Each side of a toothed pulley needs a rim that stops a 25 mm wide belt from walking off. The pulley measures 90.3 mm over its tooth tips, and the belt's back stands about 2.5 mm above them. At each end of the 28 mm toothed face there is a round seat, 82.06 mm in diameter and 2 mm long, whose edge is rolled over the rim to hold it. The belt only brushes the rim, at up to 2,000 rpm, but its edge must not be cut or caught as it runs in. Oil mist reaches it. 8,000 a year.

The load is a light side push, so thin mild steel is enough: 1.5 mm S235, cut as a ring and flared in a press. At 8,000 a year the press tool is soon worth having. The bore is turned after flaring because it is a fit, and the rim is blackened against rust: the black layer is a thin guard by itself, but it holds the oil that the mist brings.

The bore is 82 mm, 0.06 mm tight on its seat. At 1.5 mm thick on a 2 mm seat, it leaves 0.5 mm of edge to roll over.

The outside is 97 mm, which stands 3.35 mm above the tooth tips and so covers the belt's back. The rim is flat up to a radius of 45 mm, level with the tips, and from there leans outward by 0.7 mm, about 11°. A belt that enters slightly off line meets a slope and not an edge.

The part in FreeCAD (millimetres):

```python
"""Pulley rim."""

import FreeCAD as App
import Part
from FreeCAD import Vector

RIM_D = 97
RIM_BORE = 82
RIM_T = 1.5
RIM_KNEE = 45
RIM_FLARE = 0.7


def section(points):
    """The half section (r, z) of a round piece."""
    corners = [Vector(r, 0, z) for r, z in points]
    return Part.Face(Part.makePolygon(corners + corners[:1]))


RIM_OUTLINE = [(RIM_BORE / 2, 0), (RIM_KNEE, 0), (RIM_D / 2, RIM_FLARE), (RIM_D / 2, RIM_FLARE + RIM_T), (RIM_KNEE, RIM_T), (RIM_BORE / 2, RIM_T)]

result = section(RIM_OUTLINE).revolve(Vector(0, 0, 0), Vector(0, 0, 1), 360)
Part.show(result)
```
